Two of these carry the crank's shaft in a generator, so we need 100,000 a year, all alike.

The polycarbonate case is split along the shaft's axis, and the bearing is laid into one half before the other closes over it. Take the middle of its slot as datum.

- Slot: 2.45 mm along the shaft and 9.2 mm high, both measured at the seam, and at least 30 mm deep across the seam. Its sides have 0.6° of draft, so it narrows into each half.
- On each side of the slot, a 2.2 mm wall with a round seat of 8.05 mm.
- Shaft: 5 mm steel, up to 200 rpm, greased.
- At the inner position a washer and an E-clip run 3.9 mm to either side.

A hand leaning on the crank puts 310 N across the outer bearing. A push on the crank puts 50 N along the inner one. The bearing must not turn with the shaft.

At 200 rpm a plain bush is enough. PA6 runs well on greased steel, and a one-piece moulding keeps the case's seam out of the bore.

The bore is 5.1 mm, for 0.1 mm of play. The bush is 7.6 mm long, which spans both seats and stays 0.1 mm short of the washer and the clip. The 310 N then presses at about 8 MPa on 5 x 7.6 mm.

Outside it is 8 mm round, with an oblong collar in the middle, 9 x 12 mm and 2.2 mm thick. The 9 mm side fits the slot's height, so the collar cannot turn. At the collar's ends, 6 mm from the seam, the draft still leaves 2.32 x 9.07 mm, so the collar goes in. The 12 mm side reaches into both halves of the case, and the collar's faces take the push along the shaft. Both ends are the same, so it can't be fitted the wrong way round. The mould parts at the collar.

CAD program (CadQuery, mm):

```python
"""Bearing."""

import cadquery as cq

GEAR_RUN = 0.1
SHAFT_D = 5
BEARING_D, BEARING_L, BEARING_BORE = 8, 7.6, SHAFT_D + GEAR_RUN
COLLAR_T, COLLAR_H, COLLAR_W = 2.2, 9, 12  # the collar keys the bearing in its slot

collar = cq.Workplane("XY").box(COLLAR_H, COLLAR_W, COLLAR_T).edges("|Z").fillet(1)

bearing = (
    cq.Workplane("XY")
    .circle(BEARING_D / 2)
    .extrude(BEARING_L / 2, both=True)
    .union(collar)
    .faces(">Z")
    .workplane(origin=(0, 0, 0))
    .hole(BEARING_BORE)
)

result = bearing
```
